The robot's boom moves in an open well between two hoods. Rubble falls into the well and must not reach the motor or the tank. I need an upright wall for each side, 60 a year, that also carries the hood's inner edge on a flat bar along its top.

Coordinates: x from the slewing axis, z from the floor.
- The hood runs from x = -1,085 to 499. Its underside is at z = 2,097 back from x = 20, and falls to 1,914 at x = 499.
- Two posts stand behind the wall at x = -1,055 and 115, each 60 wide and 20 thick, up to z = 2,025. They can be tapped.
- The tank's top is at z = 1,485. The tank stands on one side of the well and the motor on the other, both on the deck at z = 1,040. The motor's flange reaches 15 mm past the wall into the well, below z = 1,490. Along the wall, heads of the slew ring's bolts stand 12.5 mm above the deck.
- A roof closes the well behind x = -430.
- Hoses cross the wall's plane behind x = -700 up to z = 1,650, and ahead of x = 175 up to z = 1,530.

It has to come off to let the tank or motor out.

The top edge copies the hood's underside, slope included, so the flat bar can be welded straight along it. The bottom edge follows the neighbours: z = 1,490 in the middle, just over the tank, 1,570 at the front over the crossing hoses, and 1,850 at the rear, where the well is roofed and the lift hoses need room. The corners along it are rounded by 10 to 40 mm, but only in outline: the sheet's cut edges would stay sharp and could cut a hose that rubs on them. So the whole bottom edge is also rounded by 1 mm on both faces, and the wall's two ends with it. This is ground before painting.

It stops rubble but carries no machine load, so 4 mm S235 will do. It weighs about 21 kg, which two people lift out easily with its bar.

Four M10 screws hold it, two in each post at z = 1,890 and 2,000. They are high up, where a fitter reaches the front two from the well. The rear two lie 625 mm in under the roof, which comes off first. The 11 mm holes give each screw only 0.5 mm each way, and posts welded 1,170 mm apart can easily be 2 or 3 mm out. So the posts are drilled and tapped after welding, at places marked through the wall's holes. The plate is flat and has no hand, so one cut part serves both sides.

On the motor's side no tank stands under the wall, and 450 mm stay open down to the deck. Rubble that lands there can roll against the motor, so the wall alone doesn't protect it. That side also needs a guard, which hangs from the wall. I ask the turret's designer for it: a 4 mm sheet of S235 from x = -510 to 130, short of the hoses and cables, and from z = 1,060, just over the slew ring's bolt heads, up to 1,540. Its top lies flat on the wall's face in the well, or rubble that slides down the wall would drop behind the sheet onto the motor. Below z = 1,480 it is bent 30 mm further into the well and then down, which clears the motor's flange by 15 mm. It also needs two stops behind its lower corners, so that rubble can't push it onto the flange: a block 34 mm deep on the front post, and one on the deck at x = -480, up to z = 1,100. The turret still lacks the guard and both stops, and until it has them, rubble can reach the motor.

For this guard the wall has three more 11 mm holes at z = 1,515, for M10 screws with nuts. The foremost is at x = 60, where its nut clears the post. On the tank's side the three stay empty and let only grit through. The guard is screwed on before the wall goes in, and comes out with it. Its 10 kg and the bar's 4 kg bring the wall to about 35 kg on that side, still a lift for two people.

CAD program (OpenSCAD, mm):

```openscad
// Well wall. Carries a hood's inner edge and keeps rubble from the power unit; it comes off to let tank or motor out.
//
// Drawn lying flat: X is the brief's x, Y is its z, and Z is the wall's thickness.

$fn = 96;
eps = 0.01;

CLEAR_10 = 11;  // ISO 273 clearance hole
HOOD_X0 = -1085;
HOOD_X1 = 499;
ROOF_Z = 2097;
HOOD_SLOPE = [[20, ROOF_Z], [HOOD_X1, 1914]];
WELL_T = 4;
WELL_POST_XS = [-1055, 115];
WELL_SCREW_ZS = [1890, 2000];
// x, y and corner radius
WELL_WALL = [
    [HOOD_X0, ROOF_Z, 0],
    [HOOD_X0, 1850, 10],
    [-510, 1850, 40],
    [-510, 1490, 20],
    [160, 1490, 20],
    [160, 1570, 20],
    [HOOD_X1, 1570, 10],
    [HOOD_X1, HOOD_SLOPE[1].y, 0],
    [HOOD_SLOPE[0].x, HOOD_SLOPE[0].y, 30]
];
WELL_SCREWS = [for (x = WELL_POST_XS, z = WELL_SCREW_ZS) [x, z]];
MOTOR_GUARD_SCREWS = [for (x = [-480, -210, 60]) [x, 1515]];  // they hang a guard under the wall on the motor's side; their nuts clear the front post
WELL_EDGE_R = 1;  // ground before painting, so that the edge cuts no hose

function xy(i) = let (p = WELL_WALL[i % len(WELL_WALL)]) [p.x, p.y];
function unit(v) = v / norm(v);

// Arc at corner i of the wall, with the outline moved inwards by inset
function corner(i, inset) =
    let (
        r = WELL_WALL[i][2],
        u = unit(xy(i) - xy(i - 1)),
        v = unit(xy(i + 1) - xy(i)),
        turn = atan2(u.x * v.y - u.y * v.x, u * v),
        side = sign(turn),
        centre = xy(i) - u * r * tan(abs(turn) / 2) + side * r * [-u.y, u.x],
        start = atan2(-side * u.x, side * u.y),
        steps = $fn / 4
    )
    [for (k = [0:steps])
        let (a = start + turn * k / steps)
        centre + (r - side * inset) * [cos(a), sin(a)]];

// The roof line stays put; the ends and the bottom edge move inwards
function section(inset) =
    let (fall = (HOOD_SLOPE[0].y - HOOD_SLOPE[1].y) / (HOOD_SLOPE[1].x - HOOD_SLOPE[0].x))
    [
        [HOOD_X0 + inset, ROOF_Z],
        for (i = [1:6]) each corner(i, inset),
        [HOOD_X1 - inset, HOOD_SLOPE[1].y + inset * fall],
        each corner(8, 0)
    ];

// The rounding runs along the whole bottom edge and up both ends
module wall() {
    steps = $fn / 8;
    quarter = [for (k = [0:steps])
        let (a = 90 * k / steps)
        [WELL_EDGE_R * (1 - sin(a)), WELL_EDGE_R * (1 - cos(a))]];
    layers = [  // inset and height
        each quarter,
        for (k = [steps:-1:0]) [quarter[k][0], WELL_T - quarter[k][1]]
    ];
    n = len(section(0));
    top = len(layers) - 1;

    polyhedron(
        points = [for (l = layers) for (p = section(l[0])) [p.x, p.y, l[1]]],
        faces = [
            [for (i = [0:n - 1]) i],
            [for (i = [n - 1:-1:0]) top * n + i],
            for (k = [0:top - 1]) for (i = [0:n - 1])
                let (a = k * n + i, b = k * n + (i + 1) % n)
                each [[a, a + n, b + n], [a, b + n, b]]
        ],
        convexity = 6
    );
}

module holes(points, d) {
    for (p = points)
        translate([p.x, p.y, -eps])
            cylinder(d = d, h = WELL_T + 2 * eps);
}

difference() {
    wall();
    holes(concat(WELL_SCREWS, MOTOR_GUARD_SCREWS), CLEAR_10);
}
```
